A long pinion on a servo motor needs a bearing close behind its teeth, held from the aluminium motor plate. Count from the motor's mounting face, forward. The plate is 20 mm thick, bored 95 mm to a depth of 9 and 78 mm beyond; the motor's own pilot fills the first 6 mm. The bearing, 35 x 62 x 14, sits from 75 to 89 mm on the pinion, whose 58 mm teeth follow; motor, pinion and bearing go in together from behind. A neighbouring gear's rim turns 36 mm from the axis, between 68 and 83 mm, and another gear's face is at 92 mm. The bearing takes about 700 N at peak, in grease. 300 a year.

The bearing must pass through from behind, and a gear turns 36 mm from the axis. That leaves a thin tube: 69 mm outside, which clears the gear by 1.5 mm, and 63 mm inside, which lets the 62 mm bearing through to its seat at the far end.

It is still stiff enough. With 700 N at 62 mm from the plate it gives by about 0.007 mm, 0.002 in bending and 0.005 in shear, which counts in so short a tube; the bending stress is 4 MPa. So steel is not needed, and 6061 expands with the plate, which keeps the press fit.

The spigot is 78.07 mm in a 78 mm bore. Behind it a 94 mm flange, 2.5 mm thick, bears on the plate's step. It ends 0.5 mm short of the motor's pilot, so the motor seats freely and yet keeps the quill from working out.

It is turned from hollow bar, with spigot and bearing seat in one chucking, so that the pinion runs true to the plate.

The model, in CadQuery:

```python
"""Pinion quill."""

import cadquery as cq

LEAD = 0.5
B_6007_OUTSIDE, B_6007_WIDTH = 62, 14
PILOT_HEIGHT = 6
PLATE_BACK = 90
GEARBOX_BACK = 110
J4_PINION_WINDOW = 78
PINION_BEARING, QUILL_FLANGE = 75, 9
QUILL_END = PINION_BEARING + B_6007_WIDTH

START = PILOT_HEIGHT + LEAD
SPIGOT_END = GEARBOX_BACK - PLATE_BACK
BORE_END = PINION_BEARING - 2
FLANGE_R = 94 / 2
SPIGOT_R = (J4_PINION_WINDOW + 0.07) / 2
BODY_R = 69 / 2
BORE_R = 63 / 2
SEAT_R = B_6007_OUTSIDE / 2

# (radius, z) up the outside, then back down the bore
outside = [
    (FLANGE_R - LEAD, START),
    (FLANGE_R, START + LEAD),
    (FLANGE_R, QUILL_FLANGE - LEAD),
    (FLANGE_R - LEAD, QUILL_FLANGE),
    (SPIGOT_R, QUILL_FLANGE),
    (SPIGOT_R, SPIGOT_END - LEAD),
    (SPIGOT_R - LEAD, SPIGOT_END),
    (BODY_R, SPIGOT_END),
    (BODY_R, QUILL_END - LEAD),
    (BODY_R - LEAD, QUILL_END),
]
bore = [
    (SEAT_R + LEAD, QUILL_END),
    (SEAT_R, QUILL_END - LEAD),
    (SEAT_R, BORE_END + LEAD),
    (BORE_R, BORE_END),
    (BORE_R, START + LEAD),
    (BORE_R + LEAD, START),
]

quill = (
    cq.Workplane("XZ")
    .polyline(outside + bore)
    .close()
    .revolve(360, (0, 0, 0), (0, 1, 0))
)

result = quill
```
